- Four a year. Each carries one driven stub axle inside the side wall of a small outdoor robot.
- Datum: the axle's line, measured outward from the inner bearing's inner face.
- Bearings 20 × 47 × 14 mm start at 0 and 58 mm. The inner one has a snap ring, 52.7 mm across, whose outward face lies at 3.6 mm; it locates the axle. The outer bearing must float.
- Between them turns a pulley 41 mm long and 134 mm across its flanges. Teeth and flanges take up only 16 mm of that length, centred on the belt; the rest is a 32 mm boss. Its belt runs off toward the robot's middle.
- The wall's inner face is at 73.2 mm and its outer face at 81 mm. It has a 54.4 mm hole and four 6.6 mm holes at ±25 mm.
- A 30 × 40 × 7 mm lip seal sits flush with the outer face.
- A retaining plate with the same four holes covers the inner end. It is 4.76 mm aluminium, 70 mm high with 36 mm windows, and bolts in the same way to the other housing on that side, 400 mm away.
- The hull's end wall stands 107 mm from the axle, on the side away from the belts.
- Loads: belt pull up to 940 N, at 30 mm in two housings and 45 mm in the others; wheel load 250 N at 150 mm, with 200 N of side force at the tyre's 150 mm radius.

Two bearings must stay in line on either side of a pulley whose belt leaves to one side. I mill the housing from one piece of 6061 as a C. Two ears hold the bearings, and a 12 mm bridge joins them on the side away from the belts. The 44 mm gap takes the 41 mm pulley, and the bridge clears its flanges by over 1 mm, even at its rounded corners.

Both seats are 47.02 mm and are bored in one set-up from the inner end, so they line up. A 55 mm recess, 3.6 mm deep, takes the snap ring. The outer seat is 1 mm longer than its bearing, which lets it float.

The wheel's load on the inner ear is (250 × 85 + 200 × 150) / 58 = 880 N. At 75 mm that twists the bridge by 66 N m, or 23 MPa of shear. The belt adds 18 MPa of bending. The inner bearing also takes the side force, and 200 N at 75 mm add another 9.5 MPa. All are low for 6061.

Alone, the bridge would still be too limber. It gives 1 mrad for each 20 N m, so 66 N m shift the inner seat by 0.25 mm, or 15 minutes of arc over the 58 mm between the bearings; a 6204 bears about 10. The retaining plate ties the inner ears of two housings together and adds 2EI/L = 49 N m per mrad. That leaves 0.07 mm, or 4 minutes, so the robot must not be driven without the plate.

A 54 mm spigot centres the housing in the wall and holds the seal. M6 threads run through both ears, for the wall on one side and the plate on the other.

The model, in build123d:

```python
"""Bearing housing."""

import math
from functools import cache
from build123d import *

HEAVY = 3.04
PLATE = 4.76
SLIP_FIT = 0.02


def grid(us, vs):
    return [(u, v) for u in us for v in vs]


def both(u):
    return (-u, u)


HULL_X = 198
WALL_X = HULL_X - HEAVY
DOUBLER_X = WALL_X - PLATE
BEARING_D, BEARING_W = 47, 14  # 6204
BEARING_SEAT, BEARING_FLOAT = BEARING_D + SLIP_FIT, 1  # the outer bearing floats
SNAP_RING_Z = 3.6
SEAL_D = 40
SPIGOT_D = 54
INNER_X, BELT_GAP = 117, 44  # inner face of the bearing housings
HOUSING_L, HOUSING_HALF, BRIDGE_IN, BRIDGE_OUT, GAP_R = HULL_X - INNER_X, 33, 69, 81, 8.5
HOUSING_BOLTS = grid(both(25), both(25))
CUT = Mode.SUBTRACT


def boss(d, low, high, points=((0, 0),), plane=Plane.XY, mode=Mode.ADD):
    with Locations(*[plane.location * Pos(u, v, (low + high) / 2) for u, v in points]):
        Cylinder(d / 2, high - low, mode=mode)


def drill(plane, points, d, depth):
    boss(d, -depth, 0, points, plane, CUT)


def shape(points, plane=Plane.XY):
    """A polygon; a third number rounds that corner."""
    flat = [p[:2] for p in points]
    turning = sum(a[0] * b[1] - a[1] * b[0] for a, b in zip(flat, flat[1:] + flat[:1]))
    with BuildSketch(plane) as face:
        Polygon(*(flat if turning > 0 else flat[::-1]), align=None)
        for u, v, r in (p for p in points if len(p) > 2):
            fillet(face.vertices().sort_by_distance((u, v, 0))[0], r)
    return face.sketch


def chamfered(points):
    """The corners of a turned profile; a third number breaks that corner."""
    out = []
    for before, here, after in zip(points[-1:] + points, points, points[1:] + points[:1]):
        for other in (before, after) if len(here) > 2 else (None,):
            share = here[2] / math.dist(here[:2], other[:2]) if other else 0
            out.append(tuple(a + (b - a) * share for a, b in zip(here[:2], other or here)))
    return out


def turned(points, mode=Mode.ADD, arc=360):
    revolve(shape(chamfered(points), Plane.XZ), Axis.Z, arc, mode=mode)


HOUSING_PLAN = [(-HOUSING_HALF, -HOUSING_HALF, 4), (BRIDGE_OUT, -HOUSING_HALF, 4), (BRIDGE_OUT, HOUSING_HALF, 4), (-HOUSING_HALF, HOUSING_HALF, 4)]
HOUSING_GAP = [(-HOUSING_HALF - 20, BEARING_W), (BRIDGE_IN, BEARING_W, GAP_R), (BRIDGE_IN, BEARING_W + BELT_GAP, GAP_R), (-HOUSING_HALF - 20, BEARING_W + BELT_GAP)]
HOUSING_FACE, HOUSING_SHOULDER, SNAP_RECESS_D = DOUBLER_X - INNER_X, 2 * BEARING_W + BELT_GAP + BEARING_FLOAT, 55


@cache
def make_bearing_housing():  # both 6204 seats in line
    with BuildPart() as housing:
        extrude(shape(HOUSING_PLAN), HOUSING_FACE)
        boss(SPIGOT_D, HOUSING_FACE, HOUSING_L)
        turned([(0, 0), (SNAP_RECESS_D / 2, 0), (SNAP_RECESS_D / 2, SNAP_RING_Z), (BEARING_SEAT / 2 + 0.4, SNAP_RING_Z), (BEARING_SEAT / 2, SNAP_RING_Z + 0.4),
                (BEARING_SEAT / 2, HOUSING_SHOULDER), (SEAL_D / 2, HOUSING_SHOULDER), (SEAL_D / 2, HOUSING_L - 0.4), (SEAL_D / 2 + 0.4, HOUSING_L), (0, HOUSING_L)], CUT)
        extrude(shape(HOUSING_GAP, Plane.XZ), HOUSING_HALF, both=True, mode=CUT)
        drill(Plane.XY.offset(HOUSING_FACE), HOUSING_BOLTS, 6, HOUSING_FACE)
    return housing.part


result = make_bearing_housing()
```
